An air cylinder's rod, ground to 7.97 mm stainless steel, needs a guide where it leaves the aluminium front cap. The seat in the cap is a 12 mm bore, 12 mm deep, that ends at a shoulder with a 9.5 mm opening; a rod seal sits directly in front. The rod slides at up to 750 mm/s over a 50 mm stroke and may also turn by hand. An outside guide takes the side loads, so only the weight of the rod and small misalignments remain. Surroundings reach 60 °C, and nobody will lubricate it after assembly. Make 20,000 a year.

No later oiling points to a bearing that carries its own oil: bronze powder, pressed, sintered, sized and impregnated. Solid bronze would depend on grease alone.

I use the seat's full 12 mm, one and a half rod diameters, which leaves 8 × 11.2 = 90 mm² of projected bearing area between the chamfers and resists tilting. The wall is 2 mm. The outside is 12.04 mm, for a light press in the 12 mm bore. A mandrel in the bore during pressing keeps it at 8 mm, so the rod has about 0.03 mm of play.

Both ends are alike, so the bush can't go in the wrong way round. Their chamfers end in small flat lands of 0.1 to 0.2 mm, because a chamfer run out to nothing would need punches with knife edges.

CAD program (CadQuery, mm):

```python
"""Rod bush. Its chamfers end in small lands, which spare the punches."""

import cadquery as cq

EDGE = 0.4
BUSH_D, BUSH_L, BUSH_PRESS = 12, 12, 0.04  # pressed in on a mandrel, which leaves the bore at 8 H7
ROD_D = 8


def half_section(*corners):
    """The face to revolve, from its corners as (diameter, length)."""
    return cq.Workplane("XZ").polyline([(d / 2, z) for d, z in corners]).close()


stock = 0

bore, outside = ROD_D - stock, BUSH_D + BUSH_PRESS + stock
end = [(bore, EDGE), (ROD_D + EDGE, EDGE), (ROD_D + 2 * EDGE, 0), (BUSH_D - 2 * EDGE, 0), (BUSH_D - EDGE / 2, EDGE), (outside, EDGE)]
ring = half_section(*end, *[(d, BUSH_L - z) for d, z in reversed(end)]).revolve(360, (0, 0, 0), (0, 1, 0))

result = ring
```
